- Housing and seat of the relief valve that lets released gas out of a cryopump.
- Datum: the axis of the vacuum line it stands on, a tube of 19.05 x 1.6 mm with a 14.1 mm hole in its side.
- Exhaust hood: KF40 joint with its face 42 mm from the datum; 55 mm outside, centring recess 41.2 x 2.5 mm.
- Poppet: carries an O-ring that seals on a 45 degree cone, on a 16 mm circle. Its 22 mm disc edge rests on metal 18.5 mm behind the KF face. It lifts 3 mm.
- Cap that guides the poppet's stem: M28 x 1.5, with a shoulder resting on the recess floor.
- The pump's neck passes 30 mm to one side of the valve's axis.
- Load: atmosphere presses the poppet shut with about 20 N. Dusty gas; the seal is wiped in service.
- 1,200 a year.

The O-ring seals only if the stem's guide and the cone share an axis. The guide sits in the cap, so cone, cap thread and KF40 recess are all turned in one holding, from 304L bar.

An 11 mm throat opens into the 45 degree cone, which widens to 22 mm and gives the poppet's disc its metal stop. Above it the chamber is 26.5 mm. Round the disc that leaves 171 mm² against 95 mm² in the throat, so gas isn't held back there.

The stub is 14 mm outside, with a 1.5 mm wall that suits the tube's 1.6 mm for welding. It ends 5.5 mm from the tube's axis. At the sides of the hole the tube's surface has curved down to 6.4 mm, and a stub 1 mm shorter would miss the wall there.

A TIG torch has to reach the weld round the stub. A plain 53 mm step would shut it out, hanging 6.5 mm above the tube and reaching 19.5 mm out past the stub. So the underside is a 45 degree taper, which leaves the stub 15 mm from the tube's axis and reaches 44 mm diameter at 30 mm. 12 mm out from the stub, that gives the torch 17.5 mm above the tube. The thinnest metal round the chamber is 1.6 mm, at its lower corner.

The KF rim is 55 mm across and the body below it 44 mm. Both stay within 27.5 mm of the axis, and the neck comes no nearer than 30 mm.

The part in CadQuery (millimetres):

```python
"""Relief body."""

from math import radians, tan
import cadquery as cq


def kf_back(flange_d, tube_d):
    """Height of the 15 degree back of a KF flange."""
    return (flange_d - tube_d) / 2 * tan(radians(15))


KF_RECESS = 2.5
KF_RIM = 3
RELIEF_STUB = 14
RELIEF_CONE = 5.5
RELIEF_START = 5.5
# steps up z: (diameter, length) or (diameter, length, end diameter)
RELIEF_OUTSIDE = [(RELIEF_STUB, 9.5), (RELIEF_STUB, 15, 44), (44, 9 - kf_back(55, 44)), (44, kf_back(55, 44), 55), (55, KF_RIM)]  # stub, taper that lets the torch in, body, KF flange
RELIEF_INSIDE = [(11, 12.5), (11, RELIEF_CONE, 22), (26.5, 7), (28, 9), (41.2, KF_RECESS)]  # throat, cone seat, chamber, thread, recess


def outline(start, steps):
    """Corners (diameter, z) of a row of steps."""
    points = []
    for d, length, *taper in steps:
        points += [p for p in ((d, start), (taper[0] if taper else d, start + length)) if p not in points[-1:]]
        start += length
    return points


outside = [(d / 2, z) for d, z in outline(RELIEF_START, RELIEF_OUTSIDE)]
inside = [(d / 2, z) for d, z in outline(RELIEF_START, RELIEF_INSIDE)]

result = (
    cq.Workplane("XZ")
    .polyline(outside + inside[::-1])
    .close()
    .revolve(360, (0, 0, 0), (0, 1, 0))
)
```
